A control board needs a base in the rear bay of our robot. The base rests on two parallel 12.7 mm square aluminium tubes that run front to back, with their centre lines 82 mm each side of the robot's middle. The tubes start at y = 0 and end at y = 215 mm.

The board measures 110 x 80 mm, the long side across the robot, with its centre at y = 155. It stands on 6 mm spacers, with M3 screws at the corners of a 100 x 70 mm rectangle. Solder tails point down, and loose wire ends or a dropped screw must not short them through the base. Pushing in a plug presses with about 20 N. A cross tube at y = 86, flush with the other two, can stay uncovered. The bay is dry. Build quantity: two per year.

Solder tails above a metal plate would invite a short, so I choose an insulator: 3 mm phenolic laminate, cut flat with a router, since a laser would char its edges and char conducts. It needs no bends or ribs. The free span between the tubes is 151 mm, and 20 N in its middle gives 755 N mm on a section modulus of 171 mm³, or 4.4 MPa.

The tray is 176.7 mm wide, flush with the tubes' outer sides, and runs from y = 98 to 212, so it stays on the tubes and reaches 17 mm past the board at each end. Four rivets hold it, on the tubes' centre lines at y = 110 and 200, clear of the board's edges, so a riveting tool can reach them. The board's four screws get 3.4 mm holes. Corners are rounded to 3 mm.

CAD program (build123d, mm):

```python
"""Board tray."""

from build123d import *

TUBE = 12.7
HALF = TUBE / 2
LAMINATE = 3.0
RIVET_HOLE = 3.3
CLEAR = {3: 3.4, 4: 4.5, 5: 5.5}  # clearance holes
BOARD_RAIL_X = 82.0
BOARD_TRAY_Y, BOARD_TRAY_RIVET_Y = (98.0, 212.0), (110.0, 200.0)
CONTROL_HOLES = (100.0, 70.0)
CONTROL_AT = [(0.0, 155.0), (-130.0, 544.0)]  # board centres: the first is this board's; the second is another board's and isn't used here


def board_holes(x, y):
    return [(x + a * CONTROL_HOLES[0] / 2, y + b * CONTROL_HOLES[1] / 2) for a in (-1, 1) for b in (-1, 1)]


def laminate(x0, x1, y0, y1, holes):
    """A plate in the robot's own x and y. holes: diameter to places."""
    with BuildPart() as plate:
        with BuildSketch():
            with Locations(((x0 + x1) / 2, (y0 + y1) / 2)):
                RectangleRounded(x1 - x0, y1 - y0, 3)
            for d, places in holes.items():
                with Locations(*places):
                    Circle(d / 2, mode=Mode.SUBTRACT)
        extrude(amount=LAMINATE)
    return plate.part


BOARD_TRAY_RIVETS = [(s * BOARD_RAIL_X, y) for s in (-1, 1) for y in BOARD_TRAY_RIVET_Y]

result = laminate(-BOARD_RAIL_X - HALF, BOARD_RAIL_X + HALF, *BOARD_TRAY_Y, {RIVET_HOLE: BOARD_TRAY_RIVETS, CLEAR[3]: board_holes(*CONTROL_AT[0])})
```
